- One of two levers of a bottle capper, each pressed down by one hand. 200,000 a year; wet hands.
- Datum: the jaw pin's axis; z along the grip, x toward the underside, y along the pin.
- Jaw pin: 7 mm, through a jaw 47.2 mm wide. Reaction 1.27 kN.
- Link pin: 7 mm, at x = 0.8, z = 23.5. The link is 23.4 mm wide, with an eye radius of 7.3 mm, and pulls 1.37 kN. Both forces double at overload.
- The hand must supply up to 25 N·m, with 200 N as the aim.
- Raised fully, the handle stops on the jaw's flat back, which then runs from (−14.5, 33.2) to (−10, 24.3) in x and z. The jaw is open between its cheeks there: the only flat is a strip on each cheek, from 20 to 21.5 mm off the middle in y.
- Room: 70 mm over everything in y, pin heads included; no more than 175 mm of reach along z.

At 200 N the hand needs 25 / 0.2 = 125 mm of lever. A reach of 164 mm from the jaw pin lets it press at 140 mm, with 180 N before friction. A hand nearer the pin than 125 mm pushes harder than the aim: one 85 mm broad that lies wholly on the grip presses at 164 − 85 / 2 = 121.5 mm, with 206 N.

The handle is PA6-GF30, moulded with its parting line through both pins. The palm meets a rounded crown, 23.4 mm wide, with 1.5 mm edge radii. Underneath it is hollow, with 3 mm walls and 2 mm ribs along the draw.

Toward the pins it widens into a fork 55 mm across. Each cheek is 3.7 mm thick, so the jaw pin presses with 1270 / (2 × 3.7 × 7) = 25 MPa.

Bosses inside the fork reach in to 11.9 mm from the middle and hold the link's pin close to the link. Stays and webs tie them to a 4.2 mm wall across the throat. A rib on each side ends in a flat nose that lies on the jaw's back at the stop. The crown has a shallow oval panel.

The model, in FreeCAD:

```python
"""Handle."""

import FreeCAD as App
import Part
from FreeCAD import Vector
from math import atan2, cos, degrees, radians, sin, sqrt, tan

DRAFT, GRAIN_DRAFT = 0.6, 2                  # degrees: on smooth faces, on the handles' grained sides
PLAY = 0.2                                   # beside each moulding that turns
EDGE_R, POCKET_R = 1.5, 0.8                  # edges that the hand meets; corners of cored pockets
CRANK, CRANK_SKEW = 23.5, 2                  # on the handle: pivot to link rivet, degrees off the grip
HANDLE_HOLE_D = 7.2
JAW_Y = 23
BAR_H = 0.6
HANDLE_L, GRIP_Y, FORK_Y, TIP_R = 164, 11.7, 27.5, 4
FORK_IN, FORK_OUT, FORK_END, FORK_THROAT = -14.5, 12.7, -10.5, 39.5
FORK_R = (12, 10.5)                          # corners of its end
FLARE = (33, 58)                             # the fork narrows to the grip between these
SHOULDER = [(FORK_IN, 38.5), (-12, 44), (-7, 49.5)]
WAIST = [(FORK_OUT, 33), (10.8, 43), (8, 53)]
GRIP = [(40, -10.5, 8.6), (55, -13, 9), (75, -13.7, 9.7),       # z, crown, rim
        (100, -13.7, 10.2), (130, -13, 9.8), (166, -10.8, 8.2)]
CROWN_R, BLEND_R, VALLEY_R = 45, 6, 1
DRAW = 20                                    # more than the handle reaches from its parting line
WALL, RIB, CELLS = 3, 2, 6                   # ribbed hollow
BOSS_R = 6.5                                 # round the link rivet
STAY_X, STAY_T = (-12.5, 10.5), 4            # ties the boss's free end to the throat
THROAT_T, THROAT_R = 4.2, 4                  # the wall across the fork, and its blends into cheeks and stays
NOSE_Y, NOSE_T, NOSE_Z, NOSE_R, NOSE_BACK = 20.8, 2.8, 33.2, 5, 2
NOSE_FLAT, NOSE_ANGLE = 10, 27               # lies flat on the jaw's back at the stop
OVAL_Z, OVAL_L, OVAL_W, OVAL_DEPTH = 116, 30, 12, 0.3
LINK_Y = 11.7
FORK_GAP = JAW_Y + BAR_H + PLAY
CRANK_PIN = (CRANK * sin(radians(CRANK_SKEW)), CRANK * cos(radians(CRANK_SKEW)))


def polar(r, angle):
    return r * cos(radians(angle)), r * sin(radians(angle))


def rectangle(y0, z0, y1, z1):
    return [(y0, z0, 0), (y1, z0, 0), (y1, z1, 0), (y0, z1, 0)]


def inset(outline, distance):
    """Moves an outline inwards. Outlines run counterclockwise through (y, z, turn);
    turn is the angle of the arc to the next point, 0 for a line."""
    moved = []
    for k, (y, z, turn) in enumerate(outline):
        y0, z0, turn0 = outline[k - 1]
        y1, z1, _ = outline[(k + 1) % len(outline)]
        before = atan2(z - z0, y - y0) + radians(turn0) / 2
        after = atan2(z1 - z, y1 - y) - radians(turn) / 2
        shift = distance / (1 + cos(after - before))
        moved.append((y - shift * (sin(before) + sin(after)),
                      z + shift * (cos(before) + cos(after)), turn))
    return moved


def outline_wire(outline, x):
    edges = []
    for (y0, z0, turn), (y1, z1, _) in zip(outline, outline[1:] + outline[:1]):
        start, end = Vector(x, y0, z0), Vector(x, y1, z1)
        if turn:
            bulge = tan(radians(turn) / 4) / 2
            middle = (start + end) * 0.5 + Vector(0, z1 - z0, y0 - y1) * bulge
            edges.append(Part.Arc(start, middle, end).toShape())
        else:
            edges.append(Part.LineSegment(start, end).toShape())
    return Part.Wire(edges)


def drafted(outline, amount, x=0, draft=DRAFT):
    """A prism on both sides of a plane that narrows by the draft as it leaves it."""
    end = inset(outline, amount * tan(radians(draft)))
    return Part.makeLoft(
        [outline_wire(end, x - amount), outline_wire(outline, x), outline_wire(end, x + amount)],
        True, True)


def prism(points, y, length):
    """Extrudes a polygon of (x, z) points along y."""
    corners = [Vector(px, y, pz) for px, pz in points]
    return Part.Face(Part.makePolygon(corners + corners[:1])).extrude(Vector(0, length, 0))


def round_edge(body, x, y, z, radius):
    point = Vector(x, y, z)
    edge = min(body.Edges, key=lambda e: e.CenterOfMass.distanceToPoint(point))
    return body.makeFillet(radius, [edge])


def mirrored(shape):
    return shape.mirror(Vector(0, 0, 0), Vector(0, 1, 0))


def handle_plan():
    """The handle seen from its crown: fork, flare and grip."""
    y, z = (FORK_Y + GRIP_Y) / 2, sum(FLARE) / 2
    turn = 2 * degrees(atan2(FORK_Y - y, z - FLARE[0]))
    return [
        (-FORK_Y, FORK_END - 5, 0),
        (FORK_Y, FORK_END - 5, 0),
        (FORK_Y, FLARE[0], turn),
        (y, z, -turn),
        (GRIP_Y, FLARE[1], 0),
        (GRIP_Y, HANDLE_L - TIP_R, 90),
        (GRIP_Y - TIP_R, HANDLE_L, 0),
        (TIP_R - GRIP_Y, HANDLE_L, 90),
        (-GRIP_Y, HANDLE_L - TIP_R, 0),
        (-GRIP_Y, FLARE[1], -turn),
        (-y, z, turn),
        (-FORK_Y, FLARE[0], 0),
    ]


def grip_body(inset=0):
    """The crowned body from which the grip is cut; with an inset, that of its hollow."""
    sections = []
    for z, crown, rim in GRIP:
        middle, radius, x = crown + CROWN_R, CROWN_R - inset, rim + 2 * inset
        y = sqrt(radius ** 2 - (middle - x) ** 2)
        start, end = Vector(x, y, z), Vector(x, -y, z)
        sections.append(Part.Wire([
            Part.Arc(start, Vector(middle - radius, 0, z), end).toShape(),
            Part.LineSegment(end, start).toShape(),
        ]))
    return Part.makeLoft(sections, True, False, False, 8)


def handle_body():
    def at(x, z):
        return Vector(x, -FORK_Y - 1, z)

    shoulder = [at(*p) for p in SHOULDER]
    waist = [at(*p) for p in WAIST]
    corners = [at(FORK_IN, FORK_END), at(FORK_OUT, FORK_END)]
    profile = Part.Wire([
        Part.LineSegment(shoulder[0], corners[0]).toShape(),
        Part.LineSegment(corners[0], corners[1]).toShape(),
        Part.LineSegment(corners[1], waist[0]).toShape(),
        Part.Arc(*waist).toShape(),
        Part.LineSegment(waist[2], shoulder[2]).toShape(),
        Part.Arc(shoulder[2], shoulder[1], shoulder[0]).toShape(),
    ])
    fork = Part.Face(profile).extrude(Vector(0, 2 * (FORK_Y + 1), 0))
    for x, radius in zip((FORK_IN, FORK_OUT), FORK_R):
        fork = round_edge(fork, x, 0, FORK_END, radius)
    for x, z in (SHOULDER[0], WAIST[0]):
        fork = round_edge(fork, x, 0, z, BLEND_R)
    body = fork.fuse(grip_body()).common(drafted(handle_plan(), DRAW, draft=GRAIN_DRAFT))
    valleys = [e for e in body.Edges
               if abs(e.CenterOfMass.y) < 1 and GRIP[0][0] < e.CenterOfMass.z < FLARE[1]]
    body = body.makeFillet(VALLEY_R, valleys)

    sides = []
    for f in body.Faces:
        u0, u1, v0, v1 = f.ParameterRange
        normal = f.normalAt((u0 + u1) / 2, (v0 + v1) / 2)
        if (abs(abs(normal.x) - sin(radians(GRAIN_DRAFT))) < 1e-4
                and (abs(f.CenterOfMass.y) > 1 or f.CenterOfMass.z > HANDLE_L - 1)):
            sides.append(f)
    side_edges = [e for f in sides for e in f.Edges]
    outline = [e for e in side_edges if sum(e.isSame(other) for other in side_edges) == 1]
    return body.makeFillet(EDGE_R, outline)


def handle_boss():
    """Carries the link rivet inside the fork. A stay and a web tie it to the throat;
    the nose of its rib stops on the jaw's back."""
    plan = rectangle(NOSE_Y - NOSE_T / 2, -HANDLE_L / 2, NOSE_Y + NOSE_T / 2, HANDLE_L / 2)
    y, z = LINK_Y + PLAY, FORK_THROAT + 0.3
    stay_plan = [
        (y, 0, 0),
        (y + STAY_T, 0, 0),
        (y + STAY_T, z + 1, 0),
        (y - THROAT_R - 1, z + 1, 0),
        (y - THROAT_R - 1, z, 0),
        (y - THROAT_R, z, -90),
        (y, z - THROAT_R, 0),
    ]
    boss_plan = rectangle(y, -HANDLE_L / 2, y + FORK_Y, HANDLE_L / 2)
    top, (across, along) = FORK_THROAT + 1, polar(NOSE_FLAT, NOSE_ANGLE - 90)
    nose, knee = (FORK_IN, NOSE_Z), (FORK_IN + across, NOSE_Z + along)
    stay = prism(
        [(CRANK_PIN[0] - BOSS_R + 0.2, CRANK_PIN[1]), (CRANK_PIN[0] + BOSS_R - 0.2, CRANK_PIN[1]),
         (STAY_X[1], top), (STAY_X[0], top)],
        0, FORK_Y,
    ).common(drafted(stay_plan, DRAW))
    rib = prism(
        [(FORK_IN + NOSE_BACK, top), nose, knee, CRANK_PIN, (BOSS_R, CRANK_PIN[1]), (BOSS_R, top)],
        0, FORK_Y,
    )
    rib = round_edge(rib, nose[0], FORK_Y / 2, nose[1], NOSE_R)
    rib = round_edge(rib, knee[0], FORK_Y / 2, knee[1], EDGE_R)
    rib = rib.common(drafted(plan, DRAW))
    web = Part.makeBox(WALL, FORK_GAP + 1, top - CRANK_PIN[1],
                       Vector(CRANK_PIN[0] - WALL / 2, 0, CRANK_PIN[1]))
    boss = Part.makeCylinder(BOSS_R, FORK_GAP + 1, Vector(CRANK_PIN[0], 0, CRANK_PIN[1]), Vector(0, 1, 0))
    return boss.fuse(web).fuse(rib).common(drafted(boss_plan, DRAW)).fuse(stay).removeSplitter()


# pockets beside the grip's walls, which run on to the throat
reach = FORK_OUT - FORK_IN
cells = [
    drafted(rectangle(GRIP_Y, FORK_THROAT + WALL, FORK_Y, FLARE[1]), reach, FORK_OUT)
    .common(drafted(inset(handle_plan(), WALL), reach, FORK_OUT))
]

# pockets between the ribs of the grip
first = FORK_THROAT + THROAT_T
pitch = (HANDLE_L - first) / CELLS
inner, outer = RIB / 2, GRIP_Y - WALL
for k in range(CELLS):
    bottom = first + k * pitch + (RIB / 2 if k > 0 else 0)
    cell = [(outer, bottom, 0)]
    if k < CELLS - 1:
        top = first + (k + 1) * pitch - RIB / 2
        cell += [(outer, top, 0)]
    else:
        top, tip_r = HANDLE_L - WALL, TIP_R - WALL
        cell += [(outer, top - tip_r, 90), (outer - tip_r, top, 0)]
    cell += [
        (inner + POCKET_R, top, 90),
        (inner, top - POCKET_R, 0),
        (inner, bottom + POCKET_R, 90),
        (inner + POCKET_R, bottom, 0),
    ]
    cells.append(drafted(cell, reach, FORK_OUT))
cells += [mirrored(cell) for cell in cells]

under_x, under_z = polar(WALL, -35)      # one wall under the shoulder
core = prism(
    [(x + under_x, z + under_z) for x, z in [(0, FORK_THROAT), *SHOULDER[::-1]]],
    -FORK_Y, 2 * FORK_Y,
).fuse(grip_body(WALL))
hollow = Part.Compound(cells).common(core)

# the throat widens by the draft to both sides of the parting line
throat = [
    (FORK_GAP, THROAT_R - FORK_THROAT, 0),
    (FORK_GAP, FORK_THROAT - THROAT_R, 90),
    (FORK_GAP - THROAT_R, FORK_THROAT, 0),
    (THROAT_R - FORK_GAP, FORK_THROAT, 90),
    (-FORK_GAP, FORK_THROAT - THROAT_R, 0),
    (-FORK_GAP, THROAT_R - FORK_THROAT, 90),
    (THROAT_R - FORK_GAP, -FORK_THROAT, 0),
    (FORK_GAP - THROAT_R, -FORK_THROAT, 90),
]
room = drafted(throat, DRAW, draft=-DRAFT)

ellipse = Part.Ellipse(                  # blank panel in the crown
    Vector(0, 0, OVAL_Z + OVAL_L / 2), Vector(0, OVAL_W / 2, OVAL_Z), Vector(0, 0, OVAL_Z))
oval = (
    Part.Face(Part.Wire([ellipse.toShape()]))
    .extrude(Vector(FORK_IN, 0, 0))
    .cut(grip_body(OVAL_DEPTH))
)
rivet_holes = [
    Part.makeCylinder(HANDLE_HOLE_D / 2, 2 * (FORK_Y + 1), Vector(x, -FORK_Y - 1, z), Vector(0, 1, 0))
    for x, z in [(0, 0), CRANK_PIN]
]
boss = handle_boss()
handle = (
    handle_body()
    .cut(room)
    .cut(hollow)
    .cut(oval)
    .fuse(boss)
    .fuse(mirrored(boss))
)
for hole in rivet_holes:
    handle = handle.cut(hole)

result = handle.removeSplitter()
Part.show(result)
```
